**Lever that sets the rake of all six tine rows on a harrow**

Sizes are from the pivot axis of the last row's bar, with the lever upright.

- Bar: 20 mm thick, 40 mm high, centred on the axis. Its rear face is taken up by tines.
- Link to the other five rows: held by a shoulder screw with an M12 thread, 90 mm up, on one side of the lever.
- Fixed slotted plate, 8 mm thick: lies flat against the lever's other side. An M12 bolt comes through it at 140 mm radius and locks the lever. Below that, an opening 72 mm long and 22 mm high, centred 88 mm up, leaves room for the end of the link's screw, whose thread is 18 mm long.
- Swing: 15° either way, by hand, with the harrow raised.
- Load when locked: 4.3 kN across the lever at the bolt, 5.6 kN the other way at the link.
- Open air, soil, gloved hands. 40 a year.

All forces run parallel to the lever's plane and close beside it, and it must be flat to clamp against the slotted plate. So it is one piece of 12 mm S235, laser-cut and powder coated.

The foot is an L that sits on the bar's top and down its front. It gives two weld lines and leaves the rear face to the tines.

From there a shank about 40 mm wide rises past the two M12 holes, at 90 and 140 mm. Both are tapped in the plate, so link and clamp need no nuts in the tight spaces beside it. Bending peaks at the link's hole: 4.3 kN × 50 mm = 215 N m, about 70 MPa on what the hole leaves. Link and slotted plate act on opposite faces, so they also twist the shank: 5.6 kN × 12 mm + 4.3 kN × 6 mm = 93 N m, about 60 MPa of shear if the clamped face takes none of it. Together that makes about 125 MPa, and S235 yields at 235.

Above the bolt the plate widens to a 90 mm head with rounded corners and a 40 mm hole. The head ends 250 mm above the pivot, well beyond the clamp, so the hand has the longer lever.

The model, in CadQuery:

```python
"""Harrow handle. The last row's crank. A bolt clamps it to the quadrant."""

import cadquery as cq

TINE_BAR = (20, 40)
CRANK_R = 90
CRANK_T = 12
QUADRANT_R = 140
SHOULDER_THREAD = (12, 18)
HANDLE_R = 215


def crank(*head):
    """About a tine bar's pivot. Its foot lies on the bar's top and front, away from the tines."""
    front, top = -TINE_BAR[0] / 2, TINE_BAR[1] / 2
    return (
        cq.Workplane("YZ")
        .polyline([(front - 14, -10), (front, -10), (front, top), (-front, top), *head])
        .close()
        .extrude(CRANK_T / 2, both=True)
        .edges(cq.selectors.NearestToPointSelector((0, front - 14, -10)))
        .fillet(5)
        .faces(">X")
        .workplane(origin=(0, 0, 0))
        .pushPoints([(0, CRANK_R)])
        .hole(SHOULDER_THREAD[0])
    )


grip = [(20, 60), (20, HANDLE_R - 50), (45, HANDLE_R - 25), (45, HANDLE_R + 35)]
shoulders = cq.selectors.BoxSelector((-CRANK_T, -46, HANDLE_R - 26), (CRANK_T, 46, HANDLE_R - 24))

result = (
    crank(*grip, *[(-y, z) for y, z in grip[:0:-1]])
    .edges(shoulders)
    .fillet(20)
    .edges("|X and >Z")
    .fillet(25)
    .faces(">X")
    .workplane(origin=(0, 0, 0))
    .pushPoints([(0, QUADRANT_R)])
    .hole(12)
    .pushPoints([(0, HANDLE_R)])
    .hole(40)
)
```
